Mecanum wheels have small free-running rollers round their rims. Each roller needs a rigid core that turns on a fixed pin and carries a soft tread.

- Pin: hardened steel, 2.97 mm across, running right through.
- The core turns between two flat seats 36.2 mm apart, with about 0.3 mm of play at each end.
- Tread: soft elastomer, moulded over the core. Outside it is a barrel 33 mm long, 15.6 mm across in the middle and 11.7 mm at the ends. It must not creep off endways.
- Load: up to 50 N across the axis, while the roller is on the floor, about a ninth of the time.
- Speed: up to about 2,100 rpm when the robot drives sideways.
- No lubrication; dry indoor floors with some dust.
- Quantity: 54,000 a year.

The core is also the bearing, so I mould it in PA6, which runs dry on hardened steel. With the floor under its middle, 50 N spreads to 50 / (2.97 x 35.6) = 0.47 MPa; near an end it is briefly several MPa. At 2,100 rpm the bore slides at about 0.33 m/s.

That spread depends on a straight bore. A moulded one would need draft from both ends and would touch the pin only near its middle. So the bore is drilled after moulding, to 3.1 mm, which leaves 0.13 mm of play, with a small lead-in at each end for the pin.

Outside, the core tapers by 1 degree from 9.6 mm in the middle to 9 mm at each end. That is the mould's draft, and it also locks the tread, which would have to stretch over the middle to slide off. At 35.6 mm long, the core stands 1.3 mm out of the tread at each end, so only hard plastic rubs on the seats.

The part in CadQuery (millimetres):

```python
"""Roller core. Its bore is drilled straight, so that it bears on the pin from end to end."""

from math import radians, tan
import cadquery as cq

CORE_D = 9
CORE_L = 35.6
CORE_BORE = 3.1
CORE_MOUTH = 3.7


def slope(angle):
    return tan(radians(angle))


def core_blank():
    middle_d = CORE_D + CORE_L * slope(1)
    return (
        cq.Workplane("XZ")
        .polyline([
            (0, -CORE_L / 2),
            (CORE_D / 2, -CORE_L / 2),
            (middle_d / 2, 0),
            (CORE_D / 2, CORE_L / 2),
            (0, CORE_L / 2),
        ])
        .close()
        .revolve(360, (0, 0), (0, 1))
    )


result = (
    core_blank()
    .faces(">Z")
    .workplane(origin=(0, 0, 0))
    .hole(CORE_BORE)
    .faces("<Z or >Z")
    .edges(cq.selectors.RadiusNthSelector(0))
    .chamfer((CORE_MOUTH - CORE_BORE) / 2)
)
```
